- Joins a mixer's axle tube to the side skirt of its engine deck, one on each side.
- Datum: centre of the axle tube, which is 50 mm square with 9 mm outer corner radii and runs across the machine.
- The skirt is a vertical plate. Beside the axle it covers heights from about 141 to 240 mm. The deck's underside is at 236.5 mm, and the inside bend below it has a 4 mm radius.
- The deck's front edge is 135 mm ahead.
- A 10 mm cowl bolt passes through the skirt 48 mm ahead and 170.5 mm up, and must pass here too.
- Worst load: 6 kN upward from the tube, when one wheel hits a bump on the road.
- Road spray and wet cement.
- 2,400 a year.

The load goes up from the tube into a skirt that starts 141 mm higher, so a flat plate against the skirt's inner face is the direct path.

The plate is 5 mm S235. A notch 50.3 mm wide fits over the tube's upper half, with corners that match the tube's. The flat of the tube's top, 32 mm wide, takes the push: 6,000 / (32 × 5) = 38 MPa, before the welds help.

From 70 mm at the tube, the plate widens to 165 mm over its top 80 mm, which gives a long weld to the skirt. It spreads mostly forward. The top edge stops 8 mm below the deck, clear of the bend. An 11 mm hole passes the cowl bolt.

It is laser cut with no bends, and the same blank serves left and right. It is welded and powder coated with the frame.

The part in FreeCAD (millimetres):

```python
"""Axle hanger."""

import FreeCAD as App
import Part
from FreeCAD import Vector

PLATE = 5
HOLE_10 = 11
FIT_UP = 0.15  # the gap on each side of a piece that is welded into another
DECK_Z = 520
DECK_T = 4
AXLE_X = -660
TYRE_R = 280
AXLE_W = 50
AXLE_WALL = 4.5
STUB_W = 40
AXLE_Z = TYRE_R - (AXLE_W - STUB_W) / 2 + AXLE_WALL
SKIRT_BOLTS = [(-755, 485), (-612, 450)]

top, (x, z) = DECK_Z - AXLE_Z - 3 * DECK_T, SKIRT_BOLTS[1]

width = AXLE_W + 2 * FIT_UP
axle = Part.makeBox(width, 2 * PLATE, AXLE_W, Vector(-width / 2, -PLATE, -AXLE_W / 2))
axle = axle.makeFillet(2 * AXLE_WALL, [e for e in axle.Edges if e.BoundBox.YLength > PLATE])

outline = [(-35, 0), (35, 0), (115, top - 80), (115, top), (-50, top), (-50, top - 80), (-35, 0)]
profile = Part.makePolygon([Vector(px, -PLATE / 2, pz) for px, pz in outline])
hole = Part.makeCylinder(
    HOLE_10 / 2, 2 * PLATE, Vector(x - AXLE_X, -PLATE, z - AXLE_Z), Vector(0, 1, 0)
)
hanger = Part.Face(profile).extrude(Vector(0, PLATE, 0)).cut(hole).cut(axle)

result = hanger
Part.show(result)
```
